A bookcase shelf is a 15 mm plywood board, 824 mm long, fitted between two side frames. Its raw front edge needs a piece that covers it, stiffens it and gives the shelf a thick front.

Requirements, measured from the board's front edge and top:
- joined to the board for good, flush with its top;
- ends level with the board's ends;
- under the board, keep clear of the cleats at both ends, which begin 13 mm behind the front edge;
- carry half the shelf's load, 75 N spread evenly, for years with at most 4 mm of sag, taking creep as doubling the first sag; no damage at 1.5 times the load;
- leave room for books on the shelf below: reach no more than 40 mm below the board's top;
- pleasant to the hand, in a dry room, matching oak furniture.

Five go into each bookcase, 15,000 a year in all.

At 15,000 a year, a strip with one section from end to end is the natural answer: oak, run through a moulder and cut to 824 mm.

The section is 20 mm deep and 30 mm high with a rebate at the top rear. Ten millimetres stand in front of the board and cover its edge; the other ten form a ledge under it. The ledge gives a second glue face and sets the board flush, and it stops 3 mm short of the cleats.

The height does the stiffening. The section's second moment is about 31,000 mm⁴, so the lip by itself sags 5 x 75 x 824³ / (384 x 11,000 x 31,000) = 1.6 mm, or 3.2 mm after creep. The glued board only helps.

The three outer corners that a hand meets have 1 mm bevels. The rebate's corners stay sharp so that the joint closes.

The part in FreeCAD (millimetres):

```python
"""Front lip: X along it from its middle, Y back from its front face, Z up from the board's top. The board's front edge lies at Y = 10."""

import FreeCAD as App
import Part
from FreeCAD import Vector

WIDTH = 900
FRAME_T = 38
SPAN = WIDTH - 2 * FRAME_T
PANEL_T = 15
LIP_H, LIP_TOP = 30, 10
LIP_T = 20
EASE = 1  # the edges that a hand meets are broken
LIP_SECTION = [(EASE, 0), (0, -EASE), (0, EASE - LIP_H), (EASE, -LIP_H), (LIP_T - EASE, -LIP_H), (LIP_T, EASE - LIP_H),
               (LIP_T, -PANEL_T), (LIP_TOP, -PANEL_T), (LIP_TOP, 0)]

points = [Vector(-SPAN / 2, y, z) for y, z in LIP_SECTION]
result = Part.Face(Part.makePolygon(points + points[:1])).extrude(Vector(SPAN, 0, 0))
Part.show(result)
```
